- Surround for the sloping touch panel of a bench instrument; it joins the panel to the case and to the removable module behind.
- Datum: centre of the panel's face, which rises toward the back at 37.5 degrees from level. Sizes in mm.
- Trim ring: 320 wide, from 93 below to 89.5 above centre, corner radius 27, back 3.8 behind the face. Its lower and upper edges bow out by 4 and 9.
- Moulding gates: halfway up the right side, the panel's bezel has a tab 14 high, 151 to 153 from centre, that reaches 3.9 behind the face. The trim ring's gate is beside it. Both need room for their stubs.
- Display bracket: 14.5 behind the face, holes 147 either side, 48 below and 52 above.
- Passing through: display, 203 x 146, and a circuit board reaching 139 left.
- Case and chin panel: seam 17 behind the face, turning level 26 above the datum.
- Module shell: 113 horizontally behind the datum, crown 56 above it.
- The chin panel's upper edge needs backing against a push.
- Wiped with ethanol; fire safety to IEC 61010.
- 2,500 a year.

Five neighbours meet at this frame, so one moulding sets all their seams. PC-ABS V0 covers fire safety, and injection moulding suits the curved outline at 2,500 a year.

A ledge 2.5 mm thick carries the trim ring 3.8 mm behind the face. Round the ring, with 0.2 mm of play, a band about 3 mm wide remains visible. The opening inside is 282 x 152 mm: 3 mm clear above and below the display, and 2 mm beside the circuit board.

The upper wall is angled against the 37.5 degree slope, so it runs back level for 38 mm to the module shell. Walls are 3 mm. The sides have 1.5 degrees of draft and the lower edge 3.

Four 6.5 mm bosses reach back to the display bracket. Their screws enter from behind and none shows. Three thin ribs extend 4 mm past the seam, behind the chin panel's upper edge, and stop it when it is pushed in. The shoulder also has a shallow finger dent.

CAD program (build123d, mm):

```python
"""Front frame, drawn with the panel's face flat: x across, y up the slope, z out of the face, from the face's centre.

SCREEN_AT, SEAM_Z, SHOULDER_Y and SHOULDER_Z count from the instrument's own origin, 209 behind that centre and 190 below it, with z upright.
"""

from functools import cache
from math import cos, radians, sin, tan
from build123d import *

WALL, SEAM = 3, 0.6
ROOT, SHUT_OFF = 0.8, 3  # the radius where a deck or ledge meets a wall that shows; the lean of edges along which a mould's halves shut
SEAM_Z = 186
SHOULDER_Z = 216
SHOULDER_Y = -97
CHIN_RIBS = (-60, 0, 60)
TILT, SCREEN_AT = 37.5, (0, -209, 190)
FRONT = Location(SCREEN_AT, (TILT, 0, 0))
TRIM = (160, -93, 89.5, 27, 27, 4, 9)  # half width, lower and upper edge, corner radii, bows
TRIM_W, FRAME_DEPTH, LEDGE, BEZEL_T = 7, 17, 3.8, 2.5
GATE, GATE_ROOM = (2, 14, 1.4), 0.8  # the bezel's gate tab; it and the trim ring's gate lie over a pocket in the frame's ledge
DISPLAY = (203, 146, 12)
BRACKET_Z = -BEZEL_T - DISPLAY[2]
FRAME_SCREWS = [(x, y) for x in (-147, 147) for y in (-48, 52)]
CUT, KEEP = Mode.SUBTRACT, Mode.INTERSECT


def slope(degrees):
    return tan(radians(degrees))


def outline(half, y0, y1, r0, r1, bow0=0, bow1=0, inset=0):
    """A round-cornered outline from y0 to y1, whose ends may bow outward."""
    half, y0, y1 = half - inset, y0 + inset, y1 - inset
    with BuildSketch() as shape:
        with BuildLine():
            for y, bow in ((y0, bow0), (y1, -bow1)):
                ThreePointArc((-half, y + bow), (0, y), (half, y + bow)) if bow else Line((-half, y), (half, y))
            for x in (-half, half):
                Line((x, y0 + bow0), (x, y1 - bow1))
        make_face()
        fillet(shape.vertices().group_by(Axis.Y)[0], r0 - inset)
        fillet(shape.vertices().group_by(Axis.Y)[-1], r1 - inset)
    return shape.face()


def oblong(size, r, inset=0):
    return outline(size[0] / 2, -size[1] / 2, size[1] / 2, r, r, inset=inset)


def lofted(*levels):
    """A solid through (z, outline) levels, straight from one to the next."""
    return Solid.make_loft([face.outer_wire().moved(Pos(0, 0, z)) for z, face in levels], ruled=True)


def across(points, x0, x1):
    """A side profile of (y, z) or (y, z, corner radius), drawn from x0 to x1."""
    with BuildPart() as prism:
        with BuildSketch(Plane.YZ.offset(x0)) as side:
            Polygon(*[p[:2] for p in points], align=None)
            for y, z, r in (p for p in points if len(p) > 2):
                fillet(side.vertices().sort_by_distance((y, z, 0))[0], r)
        extrude(amount=x1 - x0, dir=(1, 0, 0))
    return prism.part


def pegs(places, z0, z1, d, draft=0):
    """Bosses or holes of diameter d at z0, which widen by their draft toward z1."""
    h, way = abs(z1 - z0), (0, 0, z1 - z0)
    return [Solid.make_cone(d / 2, d / 2 + h * slope(draft), h, Plane((x, y, z0), z_dir=way)) if draft else Solid.make_cylinder(d / 2, h, Plane((x, y, z0), z_dir=way)) for x, y in places]


def rounded(solid, end, r):
    """With the edges of its lower (0) or upper (-1) end rounded."""
    return solid.fillet(r, solid.edges().group_by(Axis.Z)[end])


def behind_bezel(y, z):
    """Where a point of the front lies in the side view."""
    return tuple((FRONT * Pos(0, y, z)).position)[1:]


SEAM_V = (SHOULDER_Z - SCREEN_AT[2] + FRAME_DEPTH * cos(radians(TILT))) / sin(radians(TILT))
CASE_SEAM = [behind_bezel(-190, -FRAME_DEPTH), (*behind_bezel(SEAM_V, -FRAME_DEPTH), 20), (SHOULDER_Y + 8, SHOULDER_Z), (-68, SEAM_Z, 14), (300, SEAM_Z)]


@cache
def frame_body(inset=0):
    """Round the bezel it is a narrow band; above, it runs back level as the shoulder."""
    half, low, high, r, _, bow0, bow1 = TRIM
    run, thin = 1 / slope(TILT), inset / sin(radians(TILT)) - inset
    with BuildPart() as body:
        add(lofted(*[(-d, outline(half + 3.3 + d * slope(1.5), low - 3.3 - d * slope(3), high + 3 + d * run - thin, r + 3.3, r + 3.3, bow0, bow1, inset)) for d in (0, 50)]))
    return body.part


def frame_front():
    """The room between the case's seam and the module's."""
    side = [*CASE_SEAM[:2], (SHOULDER_Y, SHOULDER_Z), (SHOULDER_Y, 400), (CASE_SEAM[0][0], 400)]
    return across(side, -200, 200).moved(FRONT.inverse() * Pos(0, -SEAM / 2, SEAM))


def gate_pocket(inner, outer, z):
    """Room for the stubs of the gates, between two insets from the trim ring's right edge; it narrows from the ledge to z."""
    middle = Pos(TRIM[0] - (inner + outer) / 2, 0)
    return lofted(*[(h, oblong((inner - outer, GATE[1] + 4), 1, abs(h + LEDGE) * slope(SHUT_OFF)).moved(middle)) for h in (-LEDGE, z)])


with BuildPart() as frame:
    add(frame_body())
    fillet(frame.edges().group_by(Axis.Z)[-1], 1.5)
    add(rounded(frame_body(WALL).split(Plane.XY.offset(-LEDGE - 2.5), Keep.BOTTOM).solid(), -1, ROOT), mode=CUT)
    add(frame_front(), mode=KEEP)
    add(lofted((-LEDGE, outline(*TRIM, inset=-0.2)), (1, outline(*TRIM, inset=-0.3))), mode=CUT)  # seat of the trim ring
    add(gate_pocket(TRIM_W + 4, 0, -LEDGE - GATE_ROOM), mode=CUT)
    add(lofted((-LEDGE - 3, oblong((282, 152), 10)), (0, oblong((282.3, 152.3), 10))), mode=CUT)
    rib = lofted((-FRAME_DEPTH - 4, oblong((1.4, 6.6), 0.5)), (-LEDGE - 2, oblong((1.8, 7), 0.5)))
    add([rib.moved(Pos(x, -91.3, 0)) for x in CHIN_RIBS])  # they back the chin panel's upper edge
    add(pegs(FRAME_SCREWS, BRACKET_Z, -LEDGE - 1, 6.5, 1))
    add(pegs(FRAME_SCREWS, -LEDGE - 1.5, BRACKET_Z, 2.3, 0.5), mode=CUT)
    with BuildSketch(Plane(FRONT.inverse() * Pos(0, -113, 246.6))):  # finger dent in front of the module
        RectangleRounded(22, 13, 3)
    extrude(amount=-1.6, taper=42, mode=CUT)

result = frame.part
```
